Roof of a pump control cabinet, which ties four posts together and carries the exhaust fans. Datum: middle of its top face; x right, y rearward, depths downward.

- Posts stand under its corners, with inner faces at x ±396.5 and y ±206.5.
- Foam strips of door and panels press on upright faces at x ±494.5 and y ±294.5, from 12 to 24 down.
- Rear panel: M6 screws at x ±137.5, 35 down.
- Three fans hang below at x 0 and ±240, y 120: bore 154, M4 bolts on a 140 square, 1.3 kg each.
- M12 lifting eyes at x ±463, y ±265 pull 1.7 kN each on nuts held by the posts.
- During assembly, slides below it at x ±355 carry 304 N each.
- The door's edge swings on a radius of 13.5 about x 486, y −288.
- The side panels' upright flanges, 1.5 thick with outer faces at y ±270, reach in to x ±486 at all four corners.
- Splashing water; a hood covers the fans.
- 300 a year.

Foam has to meet flat upright faces all round, so the roof is a shallow tray: DC01, 1.9 thick, laser cut and folded down on four sides. It is powder coated with the welded frame, threads masked.

- **Skirts:** 40 deep at front and sides, and flat from 3.8 down, so the foam's band lies wholly on them. At the rear 50 is needed, as the holes for the panel's clinch nuts are centred 35 down.
- **Between the posts:** the skirts end at the posts' inner faces and so locate them for welding.
- **Fans:** three openings of 154 match the bores, so no edge stands in the air. 86 of sheet remains between them. The bolts pass holes of 4.5.
- **Eyes:** holes of 14 let the M12 shanks through to their nuts, so the lifting pull goes to the posts and not into thin sheet.
- **Corners:** all four are cut off by 39 × 39, which clears the side panels' flanges by 3.2. At the front right the cut is 17 from the hinge axis, which leaves the door's edge 3.5.

The part in CadQuery (millimetres):

```python
"""Roof."""

import cadquery as cq

WIDTH, HEIGHT, PLINTH_H = 1000, 2150, 200
DEPTH = 600
SKIN_T = 1.52
FRAME_T = 1.9
RELIEF = 2
SIDES = (-1, 1)
CLEAR = {4: 4.5, 5: 5.5, 6: 6.6, 12: 14}
CLINCH = {4: (5.4, 7.9, 2), 5: (6.4, 8.7, 2), 6: (8.7, 11, 4)}  # clinch nuts: hole, body, height
CLINCH_HOLE = CLINCH[6][0]


def corners(x, y):
    return [(i * x, j * y) for j in SIDES for i in SIDES]


def row(count, pitch, middle=0):
    return [middle + (k - (count - 1) / 2) * pitch for k in range(count)]


DOOR_FOOT = 220
DOOR_H = HEIGHT - DOOR_FOOT
MID_Z = DOOR_FOOT + DOOR_H / 2
PANEL_GAP = 4
GASKET_HALF_H = 942
SILL_H = 25
FRAME_X, FRAME_Y = (size / 2 - SKIN_T - PANEL_GAP for size in (WIDTH, DEPTH))
BASE_Z = PLINTH_H + SILL_H
ROOF_Z = 2 * MID_Z - BASE_Z
SKIRT, REAR_SKIRT, CORNER_CUT = 40, 50, 39
RECESS_W = 54
RECESS_D = 44
SEAL_W = 44
RECESS_X, RECESS_Y = FRAME_X - RECESS_W, FRAME_Y - RECESS_D
OPENING_X, OPENING_Y = RECESS_X - SEAL_W, RECESS_Y - SEAL_W
GASKET_IN, PANEL_SCREW_IN = 11, 28  # the panels' screws stand inside their gaskets, on sealing washers
EDGE_SCREW_X, EDGE_SCREW_Z = row(2, 275), GASKET_HALF_H + GASKET_IN - PANEL_SCREW_IN  # along the top and the foot of the rear panel
EYE_X, EYE_Y = 463, 265
FAN_X = row(3, 240)
FAN_Y = 120
FAN_BORE = 154
FAN_HOLES = corners(70, 70)


def folded(plane, half_width, left, right, half_length, t):
    """Folded sheet with a flat top and a skirt down each side, bent to an inside radius of t."""
    return (
        cq.Workplane(plane)
        .moveTo(half_width, -right)
        .vLineTo(-2 * t)
        .tangentArcPoint((-2 * t, 2 * t))
        .hLineTo(2 * t - half_width)
        .tangentArcPoint((-2 * t, -2 * t))
        .vLineTo(-left)
        .hLineTo(t - half_width)
        .vLineTo(-2 * t)
        .tangentArcPoint((t, t))
        .hLineTo(half_width - 2 * t)
        .tangentArcPoint((t, -t))
        .vLineTo(-right)
        .close()
        .extrude(half_length, both=True)
    )


def frame_tray():
    """The tray without the holes in its top: its skirts stand between the posts and locate them, its cut corners clear the side panels' flanges and let the door's flange swing in."""
    tray = folded("YZ", FRAME_Y, SKIRT, REAR_SKIRT, OPENING_X, FRAME_T)
    tray = tray.union(folded("XZ", FRAME_X, SKIRT, SKIRT, OPENING_Y, FRAME_T))
    deep = 2.5 * FRAME_T
    ear = [(OPENING_X, OPENING_Y), (FRAME_X - deep, OPENING_Y), (FRAME_X - deep, OPENING_Y + RELIEF), (FRAME_X, OPENING_Y + RELIEF),
           (FRAME_X, FRAME_Y - CORNER_CUT), (FRAME_X - CORNER_CUT, FRAME_Y),
           (OPENING_X + RELIEF, FRAME_Y), (OPENING_X + RELIEF, FRAME_Y - deep), (OPENING_X, FRAME_Y - deep)]
    for i, j in corners(1, 1):
        tray = tray.union(cq.Workplane("XY").polyline([(i * x, j * y) for x, y in ear]).close().extrude(-FRAME_T))
    screw_holes = (
        cq.Workplane("XZ", origin=(0, FRAME_Y, 0))
        .pushPoints([(x, MID_Z + EDGE_SCREW_Z - ROOF_Z) for x in EDGE_SCREW_X])
        .circle(CLINCH_HOLE / 2)
        .extrude(FRAME_T)
    )
    return tray.cut(screw_holes)


top_holes = (
    cq.Workplane("XY")
    .pushPoints([(x, FAN_Y) for x in FAN_X])
    .circle(FAN_BORE / 2)
    .pushPoints([(fan + x, FAN_Y + y) for fan in FAN_X for x, y in FAN_HOLES])
    .circle(CLEAR[4] / 2)
    .pushPoints(corners(EYE_X, EYE_Y))
    .circle(CLEAR[12] / 2)
    .extrude(-FRAME_T)
)

result = frame_tray().cut(top_holes)
```
